- Body of a robot's elbow joint: holds gear, motor and electronics, and joins the upper arm at its side.
- Datum: the joint axis is z, the side port's axis is x.
- Gear unit: 68 mm across, z = −41 to −17, with twelve M3 screws on a 61 mm circle that reach z = −12. A 68 mm seal sits before it. The turning link begins at z = −46.
- Shaft bearing: 24 x 5 mm, from z = −15.5.
- Motor stator: 50 mm across, z = −9.5 to 10.5. A lug for its leads, 5.4 mm wide, reaches out to radius 32 mm at 150° from the port. Its end shield, 68 mm across and 4 mm thick at the rim, seats at z = 11.5, with three M3 posts at radius 30.5 mm.
- Cap: 75 mm across, on an 18° slope through z = 29.
- Arm tube: shoulder at x = 54, 67 mm spigot 8.3 mm long, eight radial M3 threads 4 mm in. Two rings, one over the other and 7 mm wide, cover the screws' heads on a 72.4 mm seat.
- Plugged wires pass from port to cap end.
- Brake slip: 60 N m. Splashes.
- 3,000 a year.

One body has to line up gear, bearing and stator, and it has three openings. Die casting in A380 forms all three rooms with straight cores, one from each opening, with 1.5° of draft. The seats carry 0.4 mm of stock and are machined.

A 5 mm web divides gear from motor. It holds the front bearing and gives the gear screws 5 mm of thread; at 60 N m each takes 60 / 0.0305 / 12 = 164 N. The stator sits in an inner tube with a 2.5 mm wall, tied to the outer wall by ribs and by three bosses that carry the posts. This leaves a space beside the motor for the lug of its leads. The arm's wires enter through a window 22 mm wide, which reaches up to about z = 27, and pass over the end shield.

The barrel is 75 mm across, which leaves 3.5 mm round the gear and 2.2 to 2.8 mm at the cap's rim. An 8 mm fillet blends barrel into port, where the arm's bending enters.

CAD program (CadQuery, mm):

```python
"""Medium housing."""

from math import cos, radians, sin, tan
import cadquery as cq

PITCH = {2: 0.4, 2.5: 0.45, 3: 0.5, 4: 0.7, 5: 0.8, 6: 1}
CLEAR = {2: 2.4, 2.5: 2.9, 3: 3.4, 4: 4.5, 5: 5.5, 6: 6.6}
SEAM_SCREW = {3: (5.6, 8), 4: (7.5, 10)}  # DIN 965: head, length
SEAM_SINK = 0.15  # heads lie this far under the collar's face
LEAD_IN = 0.4
STOCK, DRAFT = 0.4, tan(radians(1.5))  # on die castings
SEAM_GAP, PORT_UNDER, HOUSING_WALL, MOTOR_TUBE_WALL, WEB = 0.3, 0.4, 2.2, 2.5, 5  # walls
RIB, PILLAR_BOSS, PILLAR_THREAD, WINDOW_WIDE = 2, 7, 7, 22
FLANGE_DISC = 5
BEARING_D = 24
BEARING_WIDE = 5
LIP = 1.5
LIP_D = 20.5
BEARING_SEAT = BEARING_D - 0.01  # K7
WINDING = 3.5
NOTCH = 6
PILLARS = (60, 180, 300)
MOTOR_LEADS = 150

D = 75  # housing
SEAM = 46  # origin to the output seam
PORT = 54  # origin to the end of the port
RING = 7  # width of a seam's collar and rings
BLEND = 8  # fillet between barrel and port
RIM = 29  # height of the cap's seat on the axis
SLOPE = 18  # of that seat
CAP_TOP = 57
SEAM_SCREWS = (8, 3)  # count, thread
GEAR_LONG = 24
BORE = 68  # seat of gear unit and seal
GEAR_SCREWS = (12, 3, 25, 61)  # count, thread, length, circle
STATOR_D = 50
STATOR_LONG = 20
RIBS = (120, 240)
PILLAR_R = 30.5
PILLAR_M = 3

R = D / 2
COLLAR_R = R - 1.3
SPIGOT_R = R - 4
SOCKET = RING + 1.5
SCREW_IN = RING - SEAM_SCREWS[1]
MOUTH = SEAM_GAP - SEAM
GEAR_Z = FLANGE_DISC - SEAM
WEB_Z = GEAR_Z + GEAR_LONG
HUB_Z = WEB_Z + LIP + BEARING_WIDE
STATOR_Z = HUB_Z + 1
SHIELD_Z = STATOR_Z + STATOR_LONG + 1
TUBE_R = STATOR_D / 2 + MOTOR_TUBE_WALL
DISC_R = R - 3.5
RISE = R * tan(radians(SLOPE))


def polar(r, angle):
    return r * cos(radians(angle)), r * sin(radians(angle))


def outline(points):
    """A closed sketch through (u, v) points; a third number rounds that corner."""
    sketch = cq.Sketch().polygon([p[:2] for p in points + points[:1]])
    for u, v, radius in (p for p in points if len(p) == 3):
        sketch.reset().vertices(cq.selectors.NearestToPointSelector((u, v, 0))).fillet(radius)
    return sketch.reset()


def cutter(half_section):
    """Revolves (r, z) points about the z axis."""
    return cq.Workplane("XZ").placeSketch(outline(half_section)).revolve(360, (0, 0, 0), (0, 1, 0))


def tapped(m, deep):
    """A blind thread that runs down from z = 0, with its deeper core hole."""
    core, end = (m - PITCH[m]) / 2, -deep - 2 * PITCH[m]
    return cutter([(0, 0), (m / 2, 0), (m / 2, -deep), (core, -deep), (core, end), (0, end - 0.6 * core)])


def across(angle, r):
    """An upright workplane at radius r that faces outward."""
    return cq.Workplane(cq.Plane((*polar(r, angle), 0), (*polar(1, angle + 90), 0), (*polar(1, angle), 0)))


def collar_hole():
    """The countersinks lie wholly under the rings."""
    m = SEAM_SCREWS[1]
    head, shank, over = SEAM_SCREW[m][0] / 2, CLEAR[m] / 2 - 0.1, 0.1
    hole = cutter([(0, 3), (head + over, 3), (head + over, over), (shank, shank - head), (shank, -3), (0, -3)])
    return hole.translate((PORT - SCREW_IN, 0, COLLAR_R - SEAM_SINK))


def collar_cuts():
    """What is machined off a cast collar: the rings' seat, the end face and the socket."""
    cuts = cutter([(0, -SOCKET), (SPIGOT_R, -SOCKET), (SPIGOT_R, -LEAD_IN), (SPIGOT_R + LEAD_IN, 0), (COLLAR_R, 0),
                   (COLLAR_R, -RING), (R + 1, -RING), (R + 1, 2), (0, 2)])
    return cuts.rotate((0, 0, 0), (0, 1, 0), 90).translate((PORT, 0, 0))


def housing_skin():
    """Barrel and side port, blended, cut off at the cap's seat; with the stock on mouth and collar."""
    barrel = cq.Workplane(cq.Plane((0, 0, MOUTH - STOCK), (-1, 0, 0), (0, 0, 1))).circle(R).extrude(SEAM + CAP_TOP + 10)
    port = cq.Workplane(cq.Plane((0, 0, 0), (0, 0, 1), (1, 0, 0))).circle(R - PORT_UNDER / 2).extrude(PORT - RING)
    collar = cq.Workplane("YZ", origin=(PORT - RING, 0, 0)).circle(COLLAR_R + STOCK).extrude(RING + STOCK)
    # The cap's seat, highest at the port.
    slope = radians(SLOPE)
    rim_plane = cq.Plane((0, 0, RIM), (cos(slope), 0, sin(slope)), (-sin(slope), 0, cos(slope)))
    above = cq.Workplane(rim_plane).rect(200, 200).extrude(100)
    return (
        barrel.union(port)
        .edges().filter(lambda e: e.geomType() not in ("CIRCLE", "LINE")).fillet(BLEND)
        .union(collar)
        .cut(above)
    )


def gear_room(out=5):
    """Cored from the output end."""
    r, z0, z1 = BORE / 2 - STOCK, MOUTH - STOCK, WEB_Z - STOCK
    return cutter([(0, z0 - out), (r + out * DRAFT, z0 - out), (r - (z1 - z0) * DRAFT, z1, 1), (0, z1)])


def motor_room(out=5):
    """Cored from the cap end; it leaves the motor tube, the bearing hub, three pillar bosses and the ribs."""
    top, floor, seat = RIM + RISE, WEB_Z + WEB, SHIELD_Z + STOCK
    wall, ledge = R - HOUSING_WALL, STATOR_Z + WINDING + STOCK
    stator, bearing, lip = STATOR_D / 2 - STOCK, BEARING_D / 2 - STOCK, LIP_D / 2 - STOCK
    room = cutter([
        (0, top + out), (wall + out * DRAFT, top + out), (wall - (top - floor) * DRAFT, floor, 1),
        (TUBE_R + (seat - floor) * DRAFT, floor, 0.8), (TUBE_R, seat), (stator, seat),
        (stator - (seat - ledge) * DRAFT, ledge), (stator - 0.9, ledge), (stator - 1.1, HUB_Z, 0.8),
        (bearing, HUB_Z), (bearing - 0.3, WEB_Z + LIP + STOCK), (lip, WEB_Z + LIP + STOCK),
        (lip - 0.2, WEB_Z - STOCK), (0, WEB_Z - STOCK)])
    for angles, wide, high in ((PILLARS, PILLAR_BOSS, seat), (RIBS, RIB, SHIELD_Z - 6)):
        foot = wide / 2 + (high - floor + 1) * DRAFT
        for angle in angles:
            room = room.cut(
                across(angle, STATOR_D / 2 + 1)
                .polyline([(-foot, floor - 1), (foot, floor - 1), (wide / 2, high), (-wide / 2, high)]).close()
                .extrude(15)
            )
    # slot for the stator's lead lug
    low = SHIELD_Z - 1 - WINDING
    slot = (
        across(MOTOR_LEADS, stator - 2)
        .polyline([(-NOTCH / 2, low), (NOTCH / 2, low), (NOTCH / 2 + 0.5, seat + 1), (-NOTCH / 2 - 0.5, seat + 1)]).close()
        .extrude(6)
    )
    return room.union(slot)


def port_room(out=5):
    """Cored from the port, down to the barrel, with a window for the wires."""
    r, end, low, top = SPIGOT_R - 0.6, PORT + STOCK, WEB_Z + WEB + 6, SPIGOT_R - 6
    room = (
        cutter([(0, 0), (r - end * DRAFT, 0), (r + out * DRAFT, end + out), (0, end + out)])
        .rotate((0, 0, 0), (0, 1, 0), 90)
        .cut(cq.Workplane("XY").circle(R).extrude(D, both=True))
    )
    window = (
        cq.Workplane(cq.Plane((R + 1, 0, (low + top) / 2), (0, 1, 0), (-1, 0, 0)))
        .placeSketch(cq.Sketch().rect(WINDOW_WIDE, top - low).vertices().fillet(5).reset())
        .extrude(12, taper=3)
        .cut(cq.Workplane("XY").circle(R - 5).extrude(D, both=True))
    )
    return room.union(window)


def housing():
    part = housing_skin().cut(gear_room()).cut(motor_room()).cut(port_room())
    # mouth, gear seat, bearing seat, stator seat
    bore, bearing, stator = BORE / 2, BEARING_SEAT / 2, STATOR_D / 2
    part = part.cut(cutter([
        (0, MOUTH - 1), (R + 1, MOUTH - 1), (R + 1, MOUTH), (bore + LEAD_IN, MOUTH), (bore, MOUTH + LEAD_IN), (bore, WEB_Z),
        (LIP_D / 2, WEB_Z), (LIP_D / 2, WEB_Z + LIP), (bearing, WEB_Z + LIP), (bearing, HUB_Z - LEAD_IN), (bearing + 1, HUB_Z + 1 - LEAD_IN),
        (bearing + 1, STATOR_Z + WINDING), (stator, STATOR_Z + WINDING), (stator, SHIELD_Z - LEAD_IN), (stator + LEAD_IN, SHIELD_Z),
        (DISC_R + 0.2, SHIELD_Z), (DISC_R + 0.2, SHIELD_Z + 1), (0, SHIELD_Z + 1)]))
    part = part.cut(collar_cuts())
    hole, count = collar_hole(), SEAM_SCREWS[0]
    for k in range(count):
        part = part.cut(hole.rotate((0, 0, 0), (1, 0, 0), (k + 0.5) * 360 / count))
    count, thread, _, circle = GEAR_SCREWS
    part = part.cut(
        cq.Workplane("XY", origin=(0, 0, WEB_Z))
        .polarArray(circle / 2, 180 / count, 360, count)
        .circle(thread / 2)
        .extrude(WEB + 1.5)
    )
    for angle in PILLARS:
        part = part.cut(tapped(PILLAR_M, PILLAR_THREAD).translate((*polar(PILLAR_R, angle), SHIELD_Z)))
    return part


result = housing()
```
